Two hinge lugs carry the brush head of a cleaning robot. A foot is needed to join each lug to the head's cross beam; that makes 600 a year.

Heights are from the beam's underside.
- The beam's rear face is flat and 24 mm high, less 1 mm at top and bottom, where its corners are cut. Behind its mid-height, at 12 mm, runs a solid boss that can take M6 threads 11 mm deep.
- The lug is an aluminium plate, 12 mm thick, standing upright and square to the beam. Its end face is 40 mm high, starts level with the beam's underside, and lies 10 mm behind the beam.
- A sheet hood rests on the beam and begins 6 mm ahead of its rear face, so nothing may stand forward of that face above the beam.

If one lug takes the whole head, the joint carries 125 N and a moment of 11.5 N m at the beam's face, which pulls its top open. It is used outdoors in spray.

A plain block does this job, so I saw it from 6061 flat bar, 60 × 40 × 10 mm, and drill it in a jig.

Two countersunk M6 screws pass from the beam side into the lug's end, 22 mm apart. Their heads lie flush, because the lower one is covered by the beam. The foot rises 16 mm above the beam, which puts the upper screw 31 mm above the bottom edge. At the lug's face, 10 mm further back, the moment is 12.8 N m, which pulls it with about 410 N.

Two more M6 screws go forward into the beam's boss, on its mid-height and 20 mm either side of the lug's middle. That leaves 9 mm between a 10 mm screw head and the lug for a tool. The beam tips about the lower end of its flat, 1 mm up, so their lever is only 11 mm and they share 11.5 / 0.011 = 1050 N, or 525 N each, still light for M6.

The model, in build123d:

```python
"""Lug foot. y points up, from an origin 20 mm above the beam's underside; z points forward, from the lug (z = 0) to the beam (z = 10).

BEAM_Z and FOOT_Z are heights above the surface that the robot cleans.
"""

from build123d import *

SIDES = (-1, 1)  # right, left
CLEARANCE = {3: 3.4, 4: 4.5, 5: 5.5, 6: 6.6, 8: 9}
COUNTERSINK = {4: 9, 5: 11.2, 6: 13.5}
LUG_SCREW = 20
FOOT_T = 10
FOOT_W = 60
FOOT_H = 40
FOOT_SCREW = 11
BEAM_Z = 73
BEAM_H = 24
FOOT_Z = BEAM_Z + (FOOT_H - BEAM_H) / 2
BASE = (Align.CENTER, Align.CENTER, Align.MIN)

with BuildPart() as foot:
    Box(FOOT_W, FOOT_H, FOOT_T, align=BASE)
    with Locations(*[(k * LUG_SCREW, BEAM_Z - FOOT_Z, FOOT_T) for k in SIDES]):
        Hole(CLEARANCE[6] / 2)
    with Locations(*[(0, k * FOOT_SCREW, FOOT_T) for k in SIDES]):
        CounterSinkHole(CLEARANCE[6] / 2, COUNTERSINK[6] / 2, counter_sink_angle=90)

result = foot.part
```
